- Floor of a delivery drone's centre body: electrics on top, medicine pouch below. 50 a year, in salt air; mass matters.
- Datum: centre of the upper face, x across, nose at -y.
- Clamp blocks on top: M3 at x ±59 and ±85, y ±84 and ±116. Spacers: M3 at (±48, 75), (±48, -78), (±83, 0). Circuit board: M3 on a central 45 mm square.
- Tied down with 2.5 mm ties: four controllers, 24 x 48 mm, at (±72, ±44); a radio, 34 x 18 mm, at (-22, -71).
- Pouch, 148 mm wide: slides in from the rear, its roof 11 mm below the datum. Two 20 mm straps at y ±37 drop from x ±50 and pull 93 N together in a hard landing.
- Aerial holders: one M3 each on upright faces at x ±96, 12 to 13 mm down; y -93 and -74 on the -x side, 66 on the +x side.
- Lamp, 26 x 19 mm: faces forward at y -124, centred at x 18, 12.5 mm down, its lead behind it.

The aerials and the lamp need upright faces below a flat floor, so one sheet with three flanges does the work of a deck and four brackets. It is laser cut from 1 mm 5052-H32, an alloy that folds well at the 1.5 mm inside radius, then anodised.

The side flanges hang 24 mm below the floor and stiffen its long edges. The front apron hangs 22 mm, just enough to back the whole lamp, with an 11 mm hole for its lead. The rear has no flange, because one would block the pouch on its way in.

Nine windows take out mass and leave strips under the screws and controllers. The pouch straps lie over the floor and drop through slots of 25 x 3 mm, so they need no screws of their own: the sheet takes their 93 N and passes it to the clamp blocks' screws. Pairs of 2 x 5 mm slots take the ties.

The model, in FreeCAD:

```python
"""Lower deck. An upturned tray: the side flanges carry the aerials, the apron the lamp.

The origin is the centre of the floor's underside, 1 mm below the brief's datum.
The constants in _Z and the z of HOLDERS are heights above the ground, where the datum lies at 113.
"""

import math

import FreeCAD as App
import Part
from FreeCAD import Vector

MOTOR_X, MOTOR_Y = 300, 300
CROSS_Y, TUBE_Z = 100, 128
WIRE_HOLE_X = 72
ROTORS = [(-MOTOR_X, -MOTOR_Y, 1, 74), (MOTOR_X, MOTOR_Y, 1, 155), (MOTOR_X, -MOTOR_Y, -1, 96), (-MOTOR_X, MOTOR_Y, -1, 98)]
M3_CLEAR = 3.4
SHEET_T = 1
BEND_R = 1.5
DECK_GAP = 30
LOWER_Z = TUBE_Z - DECK_GAP / 2 - SHEET_T
CLAMP_XS = (59, 85)
CLAMP_SPAN = 32
DECK_Y = 121.5
DECK_CORNER = 5
SIDE_X, SIDE_TOP_Y, SIDE_BOTTOM_Y, SIDE_Z = 96, 112, 98, 89
APRON_TOP_X, APRON_BOTTOM_X, APRON_Z = 86, 80, 91
LOWER_X = SIDE_X - SHEET_T - BEND_R
APRON_Y = DECK_Y + BEND_R + SHEET_T
FLANGE_Z = LOWER_Z - BEND_R
WINDOW_R = 5
LOWER_WINDOWS = [(0, -96, 88, 34), (0, 96, 88, 34), (0, 0, 30, 100), (53, 0, 44, 34), (-53, 0, 44, 34), (72, 98, 16, 34), (-72, 98, 16, 34), (72, -98, 16, 34), (-72, -98, 16, 34)]
SPACERS = [(48, 75), (-48, 75), (48, -78), (-48, -78), (83, 0), (-83, 0)]
SLOT_L, SLOT_W = 22, 3
POUCH_STRAP_Y, POUCH_SLOT_X = 37, 50
BOARD_HOLES = 45
ESC_SIZE = (24, 48, 11)
ESC_Y = 44
TIE_SLOT = (2, 5)
RADIO_SIZE, RADIO_AT = (34, 18, 10), (-22, -71)
SIGNAL_HOLE_D = 11
LAMP_X = 18
LAMP_Z = 100.5
HOLDERS = [(-1, -93, 101, -42, 1), (-1, -74, 100, 35, 1), (1, 66, 100, 0, -1)]  # side, y and z of the screw, lean of the aerial, side of the screw
SIGNS = (-1, 1)
CORNERS = [(sx, sy) for sx in SIGNS for sy in SIGNS]


def bend_section(centre, out, t, radius=BEND_R):
    """A quarter bend about the centre, from the direction out to the top."""
    up = Vector(0, 0, 1)
    middle = (out + up) * math.sqrt(0.5)
    r = radius + t
    return Part.Face(Part.Wire([
        Part.LineSegment(centre + out * radius, centre + out * r).toShape(),
        Part.Arc(centre + out * r, centre + middle * r, centre + up * r).toShape(),
        Part.LineSegment(centre + up * r, centre + up * radius).toShape(),
        Part.Arc(centre + up * radius, centre + middle * radius, centre + out * radius).toShape(),
    ]))


def rounded_plate(x, y, length, width, radius):
    """A plate of the sheet's thickness, centred on x and y, with rounded corners."""
    plate = Part.makeBox(length, width, SHEET_T, Vector(x - length / 2, y - width / 2, 0))
    return plate.makeFillet(radius, [e for e in plate.Edges if e.BoundBox.ZLength > SHEET_T / 2])


def strap_slot(x, y):
    """A slot along y with round ends."""
    r, h = SLOT_W / 2, SLOT_L / 2
    a, b = Vector(x + r, y - h, 0), Vector(x + r, y + h, 0)
    c, d = Vector(x - r, y + h, 0), Vector(x - r, y - h, 0)
    outline = Part.Wire([
        Part.LineSegment(a, b).toShape(),
        Part.Arc(b, Vector(x, y + h + r, 0), c).toShape(),
        Part.LineSegment(c, d).toShape(),
        Part.Arc(d, Vector(x, y - h - r, 0), a).toShape(),
    ])
    return Part.Face(outline).extrude(Vector(0, 0, SHEET_T))


def round_hole(x, y, diameter):
    return Part.makeCylinder(diameter / 2, SHEET_T, Vector(x, y, 0))


CLAMP_SCREWS = [(sx * x, sy * CROSS_Y + s * CLAMP_SPAN / 2) for x in CLAMP_XS for sx, sy in CORNERS for s in SIGNS]
BOARD_SCREWS = [(sx * BOARD_HOLES / 2, sy * BOARD_HOLES / 2) for sx, sy in CORNERS]
QUARTERS = [(1 if x > 0 else -1, 1 if y > 0 else -1) for x, y, _, _ in ROTORS]
ESC_PLACES = [(sx * WIRE_HOLE_X, sy * ESC_Y) for sx, sy in QUARTERS]


def lower_deck_base():
    base = rounded_plate(0, 0, 2 * LOWER_X, 2 * DECK_Y, DECK_CORNER)
    openings = [rounded_plate(x, y, length, width, WINDOW_R) for x, y, length, width in LOWER_WINDOWS]
    for size, places in ((ESC_SIZE, ESC_PLACES), (RADIO_SIZE, [RADIO_AT])):
        for x, y in places:
            for s in SIGNS:
                openings.append(rounded_plate(x + s * (size[0] + TIE_SLOT[0]) / 2, y, *TIE_SLOT, 0.5))
    openings += [strap_slot(sx * (POUCH_SLOT_X + SLOT_W / 2), sy * POUCH_STRAP_Y) for sx, sy in CORNERS]
    openings += [round_hole(x, y, M3_CLEAR) for x, y in CLAMP_SCREWS + SPACERS + BOARD_SCREWS]
    return base.cut(openings)


def flange_plate(top, bottom, z):
    """A flange that hangs from its bend (y = 0) to the height z, drawn flat."""
    low = z - FLANGE_Z
    outline = Part.makePolygon([Vector(-top, 0, 0), Vector(-bottom, low, 0), Vector(bottom, low, 0), Vector(top, 0, 0), Vector(-top, 0, 0)])
    flange = Part.Face(outline).extrude(Vector(0, 0, SHEET_T))
    corners = [e for e in flange.Edges if e.BoundBox.ZLength > SHEET_T / 2 and e.CenterOfMass.y < low / 2]
    return flange.makeFillet(DECK_CORNER, corners)


def side_flange(side):
    flange = flange_plate(SIDE_TOP_Y, SIDE_BOTTOM_Y, SIDE_Z)
    flange = flange.cut([round_hole(y, z - FLANGE_Z, M3_CLEAR) for s, y, z, _, _ in HOLDERS if s == side])
    # x of the flat flange runs along y, its y along z
    place = App.Placement(Vector(side * (SIDE_X - SHEET_T / 2) - SHEET_T / 2, 0, -BEND_R), App.Rotation(Vector(1, 1, 1), 120))
    return flange.transformed(place.toMatrix())


def apron_flange():
    flange = flange_plate(APRON_TOP_X, APRON_BOTTOM_X, APRON_Z)
    flange = flange.cut(round_hole(LAMP_X, LAMP_Z - FLANGE_Z, SIGNAL_HOLE_D))
    place = App.Placement(Vector(0, SHEET_T - APRON_Y, -BEND_R), App.Rotation(Vector(1, 0, 0), 90))
    return flange.transformed(place.toMatrix())


parts = []
for s in SIGNS:
    bend = bend_section(Vector(s * LOWER_X, -SIDE_TOP_Y, -BEND_R), Vector(s, 0, 0), SHEET_T)
    parts.append(bend.extrude(Vector(0, 2 * SIDE_TOP_Y, 0)))
    parts.append(side_flange(s))
bend = bend_section(Vector(-APRON_TOP_X, -DECK_Y, -BEND_R), Vector(0, -1, 0), SHEET_T)
parts.append(bend.extrude(Vector(2 * APRON_TOP_X, 0, 0)))
parts.append(apron_flange())

result = lower_deck_base().multiFuse(parts).removeSplitter()
Part.show(result)
```
